The wheel guard at the back of our pallet truck is a 3 mm steel sheet. It needs a support 160 mm to either side of the middle of its rear face.

Measure heights from the floor. The support hangs from a welded chassis plate whose underside is at 200 mm. The sheet's lower edge is at 25 mm. It is held by three countersunk M4 × 12 screws, one above the other at 40, 120 and 186 mm. Beside them, starting 7 mm from the screw line, a safety scanner looks out through a slit between 152 and 172 mm high. Nothing may stand in that slit.

Someone's shoe may push the sheet inward with 300 N at the lowest screw. 80 a year, in a dusty hall.

A straight piece of 20 × 10 mm flat bar does this job: S235, sawn to 175 mm, tapped, and welded under the chassis plate. It reaches from 200 mm down to the sheet's lower edge.

The bar stands with its narrow side against the sheet. That keeps its edge 5 mm from the screw line, 2 mm short of the slit, and puts the 20 mm depth in the direction of the push.

The weakest place is the top screw hole, where 300 N × 146 mm makes 44 N m. Counting only the 6 mm of width left beside the M4 hole, the stress is 110 MPa, about half of what S235 yields at. The threads are 11 mm deep, and the screws use 9 mm of that.

CAD program (CadQuery, mm):

```python
"""Skirt post."""

import cadquery as cq

PITCH = {3: 0.5, 4: 0.7, 5: 0.8, 6: 1, 8: 1.25, 10: 1.5, 12: 1.75, 20: 2.5}
GROUND = 25
WING_Z = 200
SKIRT_POST = (20, 10)
SKIRT_SCREW_Z = (40, 120, 186)


def holes(points, d, depth):
    """Cylinders along X from the post's low x side, at points (y, z)."""
    return (
        cq.Workplane("YZ", origin=(-SKIRT_POST[0] / 2, 0, 0))
        .pushPoints(points)
        .circle(d / 2)
        .extrude(depth)
    )


def tapped(points, d, depth):
    """Blind threads, drilled three pitches deeper."""
    return holes(points, d, depth).union(holes(points, d - PITCH[d], depth + 3 * PITCH[d]))


post = (
    cq.Workplane("XY", origin=(0, 0, GROUND))
    .rect(*SKIRT_POST)
    .extrude(WING_Z - GROUND)
    .cut(tapped([(0, z) for z in SKIRT_SCREW_Z], 4, 11))
)

result = post
```
